A thin steel cover strip, 79 mm wide and 0.15 thick, slides dry at up to 4 m/s out of a carriage and must be pressed back down onto the beam below; this piece does that at both ends, so 500 are needed a year. Taking the end cap's inner face as X 0 and the beam's top as Z 0, the strip's underside comes down on an arc of 57.2 mm radius that is tangent to Z 0 at X 0. The space is 80 mm wide with a cover at Z 28, and the cap has two pilot holes, 7.1 mm deep, at Y ±25, Z 17 for 3 mm thread-forming screws, 14 mm long, driven from inside the carriage.

Since the strip rubs here without oil, I use PA6, which slides on steel without scratching it. A mould would not pay at 500 a year for such a simple block, so it is milled.

The underside is an arc about the same centre as the strip's, 0.6 mm inside it. With 0.15 mm of strip, that leaves 0.45 mm: the strip runs free where it lies as planned and is caught where it springs up. The block is 24 mm long, and its inner corners are rounded to 2 mm so that no edge meets the strip.

With a width of 79 mm and its top at Z 27.5, it has 0.5 mm at each side and under the cover. The screw heads sit in 6.5 mm bores, 16.5 deep. That leaves 7.5 mm under the head, so a 14 mm screw reaches 6.5 mm into the cap.

CAD program (CadQuery, mm):

```python
"""Strip deflector."""

import math
import cadquery as cq

CARRIAGE_L = 440
WEB_L = 320
STRIP_LIFT, STRIP_RUN = 17, (CARRIAGE_L - WEB_L) / 2
STRIP_ANGLE = 2 * math.degrees(math.atan(STRIP_LIFT / STRIP_RUN))
STRIP_R = STRIP_RUN / 2 / math.sin(math.radians(STRIP_ANGLE))
SHOE_L, SHOE_W, SHOE_TOP, SHOE_GAP = 24, 79, 27.5, 0.6
SHOE_SCREW_Y = 25
SHOE_SCREW_Z = 17
SHOE_GRIP = 7.5
SHOE_HOLE = (3.4, 6.5)


def deflector_body():
    """x = 0 lies on the end cap. The underside lays the strip back onto the profile."""
    roll = (
        cq.Workplane("XZ")
        .center(0, STRIP_R)
        .circle(STRIP_R - SHOE_GAP)
        .extrude(SHOE_W / 2, both=True)
    )
    return (
        cq.Workplane("XY")
        .box(SHOE_L, SHOE_W, SHOE_TOP, centered=(False, True, False))
        .translate((-SHOE_L, 0, 0))
        .intersect(roll)
        .faces("<X")
        .edges("|Y")
        .fillet(2)
    )


shoe = (
    deflector_body()
    .faces("<X")
    .workplane(origin=(-SHOE_L, 0, 0))
    .pushPoints([(s * SHOE_SCREW_Y, SHOE_SCREW_Z) for s in (-1, 1)])
    .cboreHole(SHOE_HOLE[0], SHOE_HOLE[1], SHOE_L - SHOE_GRIP)
)

result = shoe
```
